Target posts, 15 mm square, stand upright in the nose of a small tracked vehicle. Design the holder for them.

Datum: the top of the nose skin on the post's axis. The skin is 1.2 mm steel and falls forward at 10 degrees. A second sheet, also 1.2 mm, lies parallel to it with its underside about 27 mm below the datum. Both can be given a square opening. The post's foot rests on a separate floor plate 34 mm below the datum, which has a 6 mm drain hole. Some posts are drilled across, fore and aft, for an M6 screw 114 mm above their foot. All are clamped by a hand knob with an M8 stud, from the right, through a DIN 929 nut that is welded on.

Wind pushes with 25 N, 1 m above the foot, from any side. Rain gets in. Sixty a year.

Square tube of 20 x 20 x 1.5 mm is 17 mm inside, so a 15 mm post drops in freely even when dirty, and the knob takes up the play from side to side. It is sawn to 180 mm: 34 below the skin, down to the floor plate, and 146 above.

Passing both sheets lets it be welded twice, about 25 mm apart. The wind's 24 N m at the skin then becomes a pair of forces of about 1 kN, where a single thin sheet would have to resist the tilt alone.

The cross hole, 6.6 mm through both walls, lies 80 mm above the skin to meet the drilled posts. Even if the tube took the wind's whole moment at that hole, it would see only about 55 MPa. The knob's 10.6 mm hole is in the right wall only, 20 mm higher. There the knob presses 134 mm above the post's foot, which holds the post steady from side to side. Fore and aft the 2 mm of play remain: over the tube's 180 mm the post can lean by 0.6 degrees, about 10 mm at the height where the wind pushes.

The knob's hole is sized for its nut, whose 10.5 mm collar has to sit in it. The usual 9 mm for an M8 stud would be 1.5 mm too small for that collar. With the wider hole the tube would see about 60 MPa there, if it took the wind's whole moment.

The part in FreeCAD (millimetres):

```python
"""Front socket."""

import FreeCAD as App
import Part
from FreeCAD import Vector

FORE, LEFT = Vector(1, 0, 0), Vector(0, 1, 0)
socket, socket_wall, socket_length, knob_down = 20, 1.5, 146, 46
cross_screw_down = 66
socket_through = 34
weld_nut_hole = 10.6  # takes the 10.5 mm collar of a DIN 929 M8 nut
CLEAR = {3: 3.4, 4: 4.5, 5: 5.5, 6: 6.6, 8: 9, 10: 10.5, 12: 12.5}


def pierce(part, places, diameter, depth=4):
    """Holes through sheet, square to each place."""
    for point, axis in places:
        part = part.cut(Part.makeCylinder(diameter / 2, 2 * depth, point - axis * depth, axis))
    return part


def rounded_bar(width, radius, bottom, top):
    """A square bar along z with rounded long edges."""
    bar = Part.makeBox(width, width, top - bottom, Vector(-width / 2, -width / 2, bottom))
    return bar.makeFillet(radius, [e for e in bar.Edges if e.BoundBox.ZLength > 1])


def make_socket(through=0):
    """Takes a 15 mm square post. Its origin is on the post's axis at the top of the nose skin; the tube reaches down past it by "through"."""
    outer = rounded_bar(socket, 2 * socket_wall, -through, socket_length)
    inner = rounded_bar(socket - 2 * socket_wall, socket_wall, -through - 1, socket_length + 1)
    part = outer.cut(inner)
    return pierce(part, [(Vector(0, -socket / 2, socket_length - knob_down), LEFT)], weld_nut_hole)


part = make_socket(socket_through)
part = pierce(part, [(Vector(0, 0, socket_length - cross_screw_down), FORE)], CLEAR[6], socket)

result = part
Part.show(result)
```
